- Carries a drone's battery in and out through a front door, like a drawer.
- Datum: pack centre, tray underside at z = 0, −y toward the door.
- Pack: 152 × 200 mm, 3.8 kg, on a 2 mm pad. Two 20 mm straps run lengthwise round pack and tray at x = ±55.5.
- Rails: grooves 1.8 mm high, with mouths at x = ±77 and bottoms at x = ±85.8.
- Rear stops: 6 mm rubber buffers at x = ±70, z = 8.5, with their faces at y = 101.6. They should be lightly squeezed.
- Front locks: two 4 mm pins drop at (±83.5, −152).
- The doorway is 180 mm wide.
- Landing load: 560 N downward.
- Outdoor use; 40 trays a year.

The groove height calls for 1.5 mm sheet, which leaves 0.3 mm to slide. I choose 5052-H32 because it folds well at a 1.5 mm radius.

The floor is 171 mm wide, so each edge runs 8.5 mm deep in its groove. The pack is 152 mm wide and the rails stand 154 mm apart, so most of the 560 N goes down beside the rails. The middle of the floor carries little and is opened with four 52 × 80 mm windows.

A 14 mm wall at each end holds the pack lengthwise with 0.5 mm of play. The rear wall's outer face is at y = 102, which squeezes the buffers by 0.4 mm and takes up rattle.

The locking pins stand far ahead of the pack. Two horns, 10 mm wide, therefore reach forward from the floor to y = −150, where they touch the backs of the pins.

The part in CadQuery (millimetres):

```python
"""Battery tray."""

import math

import cadquery as cq

SHEET_T, BEND_R = 1.5, 1.5
TRAY_WALL = 14
TRAY_WALL_W = 146
TRAY_PLAY = 0.5
TRAY_X = 85.5
HORN_W = 10
PLUNGER_AT = (83.5, -152)
PLUNGER_PIN = 4
BATTERY = (152, 200, 70)


def fold(distance, width, top):
    """A bend and its flange, up from the sheet edge at this y."""
    outer = SHEET_T + BEND_R
    c = math.sqrt(0.5)
    return (
        cq.Workplane("YZ")
        .moveTo(distance, 0)
        .threePointArc((distance + outer * c, outer - outer * c), (distance + outer, outer))
        .lineTo(distance + outer, top)
        .lineTo(distance + BEND_R, top)
        .lineTo(distance + BEND_R, outer)
        .threePointArc((distance + BEND_R * c, outer - BEND_R * c), (distance, SHEET_T))
        .close()
        .extrude(width / 2, both=True)
    )


TRAY_FLAT = BATTERY[1] / 2 + TRAY_PLAY - BEND_R


def tray_windows():
    return (
        cq.Workplane("XY")
        .rarray(64, 92, 2, 2)
        .rect(52, 80)
        .extrude(SHEET_T)
        .edges("|Z")
        .fillet(7)
    )


def tray_floor():
    """Its edges run in the rails, and the plungers drop in front of its two horns."""
    horn, inner = PLUNGER_AT[1] + PLUNGER_PIN / 2, TRAY_X - HORN_W
    right = [(inner, -TRAY_FLAT), (inner, horn), (TRAY_X, horn), (TRAY_X, TRAY_FLAT - 10), (TRAY_X - 4, TRAY_FLAT)]
    return (
        cq.Workplane("XY")
        .polyline(right + [(-x, y) for x, y in reversed(right)])
        .close()
        .extrude(SHEET_T)
        .cut(tray_windows())
    )


wall = fold(TRAY_FLAT, TRAY_WALL_W, TRAY_WALL)
tray = tray_floor().union(wall).union(wall.mirror("XZ"))

result = tray
```
